A duplex outlet on a generator's panel must stay dry and clean when nothing is plugged in. The datum is the outlet's middle, on the front of the 1.2 mm steel plate.

- Two outlet faces, 38.9 mm apart, stand 4 mm out. Each is a 34 mm circle cut flat to 28.5 mm height.
- The cover swings up by about 100 degrees, stays attached, and shuts firmly enough not to shake open.
- It is held at a slot in the plate, 27.6 x 2.4 mm, 47 mm above the middle. Behind the plate the outlet's metal yoke, 18 mm wide, ends 45.9 mm above the middle. An M4 nut holds the yoke 41.65 mm above the middle; its 10 mm flange lies 2 mm behind the plate and reaches up to 46.65 mm.
- Room in front: 27 mm to the left, 40 mm to the right, 50 mm up, 60 mm down, but only 43 mm down beyond 15 mm left, where an earth terminal stands.
- Users should see which outlet is beneath.
- Rain, sun, oily hands. 40,000 a year.

One piece of nitrile rubber can be lid, hinge and fastening together, and it stands oil. Plain nitrile cracks in sun and ozone, though, first where the hinge is bent, and the lid could then tear off. So the rubber must be a blend of nitrile and PVC, which stands oil and weather. It is pressed in a mould.

The lid is 46 x 82 mm and 14 mm high, with 2 mm side walls. Inside, two collars follow the outlet's faces but are 0.9 mm smaller, so they grip the faces over 3.4 mm of their height and keep the lid shut.

A strip 27 mm wide and 2 mm thick leaves the top edge and bends as the hinge. It turns down through the slot and ends in a head 30.6 mm wide with sloping sides, which squeezes through and then holds behind the plate. The yoke ends only 1.1 mm below the slot's middle, so the head is cut back over a width of 19 mm to clear it. With that cut alone, the flange of the yoke's nut would run 0.65 mm into the head's middle. The head is therefore left out over its middle 8 mm, which clears the flange by 0.9 mm; 11.3 mm stays on each side to hold.

A tab at the bottom stands 9 mm off the plate for a finger. The outlet's slots are pressed 0.6 mm deep into the front, so users see what lies beneath.

CAD program (CadQuery, mm):

```python
"""Duplex cover."""

import cadquery as cq

PLATE_T = 1.2
DUPLEX_COVER = (46, 82)
DUPLEX_PITCH = 38.9
FLAP_H = 14
FLAP_T = 2
HINGE_W = 27
HINGE_GAP = 6
UP = (True, True, False)  # boxes stand on their workplane


def pair(x, y):
    return [(x, y + i * DUPLEX_PITCH / 2) for i in (-1, 1)]


def duplex_faces(play, z0, z1):
    # NEMA 5-20R
    plane = cq.Workplane("XY", origin=(0, 0, z0)).pushPoints(pair(0, 0))
    flats = plane.rect(50, 28.5 + play).extrude(z1 - z0)
    return (
        cq.Workplane("XY", origin=(0, 0, z0))
        .pushPoints(pair(0, 0))
        .circle((34 + play) / 2)
        .extrude(z1 - z0)
        .intersect(flats)
    )


def duplex_slots(z0, z1):
    # NEMA 5-20R
    depth = z1 - z0
    return (
        cq.Workplane("XY", origin=(0, 0, z0))
        .pushPoints(pair(-6.35, 4)).rect(2.2, 8.5).extrude(depth)
        .pushPoints(pair(-8.5, 4)).rect(5, 2.2).extrude(depth)
        .pushPoints(pair(6.35, 4)).rect(2.2, 7).extrude(depth)
        .pushPoints(pair(0, -7.5)).circle(5.5 / 2).extrude(depth)
    )


def anchor(width, head, y, top):
    """A strap that goes down through a slot in the plate, with a barbed head behind it."""
    strap = cq.Workplane("XY", origin=(0, y, -PLATE_T)).box(width, FLAP_T, top + PLATE_T, centered=UP)
    barb = (
        cq.Workplane(cq.Plane(origin=(0, y, -PLATE_T), xDir=(1, 0, 0), normal=(0, 0, -1)))
        .rect(head, FLAP_T + 3.6)
        .extrude(3, taper=30)
    )
    return strap.union(barb)


w, h = DUPLEX_COVER
groove = 0.5

cavity = (
    cq.Workplane("XY")
    .box(w - 2 * FLAP_T, h - 2 * FLAP_T, FLAP_H - FLAP_T - 0.5, centered=UP)
    .edges("|Z")
    .fillet(4)
)
hinge = cq.Workplane("XY", origin=(0, (h + HINGE_GAP - 1) / 2, 5)).box(
    HINGE_W, HINGE_GAP + 1, FLAP_T, centered=UP
)
pull_tab = (
    cq.Workplane("XY", origin=(0, -h / 2 - 5, FLAP_H - 5))
    .box(20, 14, 2, centered=UP)
    .edges("|Z")
    .fillet(4)
)

part = (
    cq.Workplane("XY")
    .box(w, h, FLAP_H, centered=UP)
    .edges("|Z")
    .fillet(6)
    .faces(">Z")
    .edges()
    .fillet(2.5)
    .cut(cavity)
    .union(hinge)
    .union(anchor(HINGE_W, HINGE_W + 3.6, h / 2 + HINGE_GAP, 5 + FLAP_T))
    .union(pull_tab)
    .union(duplex_faces(4.5, 0.6, FLAP_H - 1))  # collar that grips the outlet
    .cut(duplex_faces(-0.9, 0.6, FLAP_H - FLAP_T - 0.5))
    .cut(duplex_faces(groove, FLAP_H - 0.6, FLAP_H))
    .union(duplex_faces(groove - 2.7, FLAP_H - 0.6, FLAP_H))
    .cut(duplex_slots(FLAP_H - 0.6, FLAP_H))
)

# the strap's head clears the outlet's yoke
yoke = cq.Workplane("XY", origin=(0, 0, -PLATE_T - 3)).box(
    19, h + 2 * HINGE_GAP - FLAP_T, 3, centered=UP
)

# the head's middle is left out for the nut that holds the yoke
nut = cq.Workplane("XY", origin=(0, h / 2 + HINGE_GAP, -PLATE_T - 3)).box(
    8, 8, 3, centered=UP
)

result = part.cut(yoke).cut(nut)
```
